In a hand-set friction joint, disc springs press a rotating hub against a brake ring. Design the piece between the springs and the hub's bush, so that all sliding at this end happens on the bush's dry PTFE face and the nut is never turned loose.

The fixed bolt on the axis is 8 mm in diameter, with one flat 3.2 mm from its centre. Taking the top of the bush's flange as zero, the flange is 20 mm across with a 12 mm bore, whose edge is rounded by 0.9 mm. The lowest spring, 18 mm outside, stands on its outer edge above your part. You have 1 mm of height; more would cost the nut its thread.

The springs press with 775 N and go flat at 980 N. The joint turns up to 90° each way by hand. Sweat may reach it, and grease is not allowed. Quantity: 300 a year.

The piece must stay still with the bolt while the bush turns under it, so its hole copies the bolt: 8.2 mm round with a flat 3.3 mm from the centre. That is 0.1 mm of play all round, enough to drop on by hand.

At 20 mm outside it covers the whole flange. The 775 N spreads over about 165 mm², or 4.7 MPa, which is light for a PTFE lining. The spring's 18 mm edge stands directly above the flange, so 0.8 mm of thickness is enough.

At a friction of 0.08 the bush drags it with some 0.5 N m, which puts about 220 N on the edge of the flat. Soft sheet would bruise there, and under the spring's edge. I use hard-rolled 301 strip, laser-cut. It is tumbled until the edges are round, because a burr would plough the lining, and then passivated.

The part in OpenSCAD (millimetres):

```openscad
// Thrust washer. Hard, and keyed to the bolt: it slides dry on the pivot bush's flange, so that the springs' edges and the nut never rub.

$fn = 96;

BOLT_D = 8;
BOLT_KEY = 3.2;
THRUST_D = 20;
THRUST_T = 0.8;
THRUST_PLAY = 0.1;

module keyed_bore() {
    difference() {
        circle(BOLT_D / 2 + THRUST_PLAY);
        translate([-BOLT_D / 2, BOLT_KEY + THRUST_PLAY])
            square(BOLT_D);
    }
}

linear_extrude(THRUST_T)
    difference() {
        circle(THRUST_D / 2);
        keyed_bore();
    }
```
